For twigs and rope, a folding pocket tool gets a small saw blade. It is the last in its stack, next to the far wall, and has a gap of 1.7 mm on a 3.9 mm post.

Measure from the pivot with the blade open: x to the tip, y to the teeth. A leaf spring, 0.7 mm thick, presses on the tang at y = -4.1 when open, from x = -6.4 to its end at x = 4, and at y = 4.1 when shut, from x = -4 to 6.4. It must snap the blade home after 180 degrees either way, may yield 0.35 mm, and its end is the only open stop.

The closed handle has room to 49 mm from the pivot and to y = 4.2. The far wall is open to a fingernail between 15 and 27 mm, near the spine. Load: 30 N anywhere along the teeth, in wet wood. Make 200,000 a year.

Set teeth would need an operation of their own. I use a scalloped edge instead, which the blanking die cuts with the outline. Ten scallops of 2.8 mm radius at 3.75 mm pitch leave ten points, and each hollow is about 0.7 mm deep.

One 18 degree bevel, ground from a single side, sharpens all the points in one pass. The hollows stay about 0.2 mm thick at the bottom, so the points do most of the work.

The material is 1.6 mm stainless 420 at 52 HRC, for wear in wet wood. The blade reaches 46.4 mm.

Its tang lies on the leaf with flats 4.1 mm from the pivot. Lobes where they end, 1.7 mm behind it, give the snap. The shoulder at x = 4 takes 30 × 46.3 / 4.45, about 310 N, against the leaf's end. The nail groove faces the far wall, in its opening.

The model, in FreeCAD:

```python
"""Saw blade."""

from math import radians, sin, tan
import FreeCAD as App
import Part
from FreeCAD import Vector

PIVOT_HOLE = 4
BLADE_T = 1.6
FLAT, LOBE, SHOULDER, SPINE = 4.1, 1.7, 4, -5.7  # the leaf presses on an oiled flat, which ends LOBE behind the post, and snaps it shut or open; the shoulder meets the leaf's end
TANG_BACK = (-4.2, 2.7, 4)  # rounded so that it lifts the leaf no further than the lobes do
TANG = [(7.5, FLAT, 0.8), (-LOBE, FLAT, 0.8), TANG_BACK, (TANG_BACK[0], -TANG_BACK[1], TANG_BACK[2]), (-LOBE, -FLAT, 0.8), (SHOULDER, -FLAT), (SHOULDER, SPINE, 0.4)]
HONED = 0.002  # half the width of a finished edge
NICK_X, NICK_Y, NICK_R, NICK_W = 21.2, -4.4, 16, 1.4  # nail groove: a crescent with walls at 45 degrees
SAW_TIP, SAW_PITCH, SAW_RISE, SAW_TEETH, SCALLOP_R, SAW_ANGLE = (46.3, 1.1), 3.75, 0.14, 10, 2.8, 18
SAW_POINTS = [(SAW_TIP[0] - i * SAW_PITCH, SAW_TIP[1] + i * SAW_RISE) for i in range(SAW_TEETH + 1)]
SAW_EDGE, SAW_GRIND = [(SAW_TIP[0] + SAW_PITCH, SAW_TIP[1] - SAW_RISE), SAW_POINTS[-1]], (2 * HONED - BLADE_T / 2, SAW_ANGLE)
SAW = TANG + [(41, SPINE, 8), (46.4, -2.6, 0.5), *(p for x, y in SAW_POINTS[:-1] for p in ((x, y), (x - SAW_PITCH / 2, y - 1.2, SCALLOP_R))), SAW_POINTS[-1]]


def outline(corners):
    """The face inside a line through corners (x, y), or (x, y, radius) where they are rounded."""
    points = [Vector(c[0], c[1], 0) for c in corners]
    bends = []
    for i, corner in enumerate(corners):
        point = points[i]
        if len(corner) == 2:
            bends.append((point,))
            continue
        radius = corner[2]
        back = (points[i - 1] - point).normalize()
        ahead = (points[(i + 1) % len(points)] - point).normalize()
        half = back.getAngle(ahead) / 2
        reach = radius / tan(half)
        middle = point + (back + ahead).normalize() * (radius / sin(half) - radius)
        bends.append((point + back * reach, middle, point + ahead * reach))

    edges = []
    for i, bend in enumerate(bends):
        edges.append(Part.LineSegment(bends[i - 1][-1], bend[0]).toShape())
        if len(bend) == 3:
            edges.append(Part.Arc(*bend).toShape())
    return Part.Face(Part.Wire(edges))


def bevel(edge, z, angle, thickness):
    """What the wheel takes off: the metal lies left of the edge and rises from z at that angle."""
    start, end = (Vector(x, y, z) for x, y in edge)
    along = end - start
    left = Vector(0, 0, 1).cross(along).normalize()
    rise = thickness / 2 + 0.1 - z
    profile = [(-0.5, 0), (0, 0), (rise / tan(radians(angle)), rise), (-0.5, rise)]
    points = [start + left * u + Vector(0, 0, v) for u, v in profile]
    return Part.Face(Part.makePolygon(points + points[:1])).extrude(along)


def plate(corners, thickness=BLADE_T):
    face = outline(corners)
    face.translate(Vector(0, 0, -thickness / 2))
    hole = Part.makeCylinder(PIVOT_HOLE / 2, thickness + 2, Vector(0, 0, -thickness / 2 - 1))
    return face.extrude(Vector(0, 0, thickness)).cut(hole)


def nail_groove(thickness):
    """In the far face."""
    cone = Part.makeCone(
        NICK_R, NICK_R - NICK_W, NICK_W, Vector(NICK_X, NICK_Y + NICK_W - NICK_R, -thickness / 2)
    )
    origin = Vector(NICK_X - NICK_R, NICK_Y, -thickness / 2)
    points = [origin + Vector(0, y, z) for y, z in [(0, 0), (2 * NICK_W, 0), (2 * NICK_W, 2 * NICK_W)]]
    wedge = Part.Face(Part.makePolygon(points + points[:1])).extrude(Vector(2 * NICK_R, 0, 0))
    return wedge.common(cone)


result = plate(SAW).cut(bevel(SAW_EDGE, *SAW_GRIND, BLADE_T)).cut(nail_groove(BLADE_T))
Part.show(result)
```
